A diesel engine stands on four folded angle feet, 130 mm wide and 12 mm thick, and each needs a pair of stiffeners so that the rubber mounts flex and not the steel. Taking the corner where the foot's two inside faces would meet as datum, the bend fills it with a 20 mm radius, the sole runs out to 103 mm, and an M16 bolt at 58 mm, midway across the foot, brings up to 4.4 kN from the mount. The upright lies against the engine from 153 mm up, the lowest bolt heads on it begin at 169 mm, and a spanner must reach the mount's bolt; 1,600 stiffeners are needed a year.

Unstiffened, the upright could flex over the 153 mm between the sole and the engine. A triangular rib welded into the angle stops that. It rises 140 mm, which leaves only 13 mm of bare upright and stays 29 mm below the bolt heads. Along the sole it reaches 95 mm, well past the mount's bolt at 58 mm, so the load comes up inside the stiffened length.

The inner corner is cut off from 22 mm to 22 mm. The rib therefore clears the 20 mm bend and sits flat on both faces. Both tips end 15 mm wide, because a feather edge would burn away in welding.

The rib is 8 mm S235, laser-cut flat. Being thin, a pair can stand near the foot's edges and leave the middle open for the spanner. It is painted together with the foot.

CAD program (FreeCAD, mm):

```python
"""Foot gusset."""

import FreeCAD as App
import Part
from FreeCAD import Vector

points = [(22, 0), (95, 0), (95, 15), (15, 140), (0, 140), (0, 22)]
start, end = -4, 4

corners = [Vector(x, start, z) for x, z in points]
outline = Part.Face(Part.makePolygon(corners + corners[:1]))
part = outline.extrude(Vector(0, end - start, 0))

result = part
Part.show(result)
```
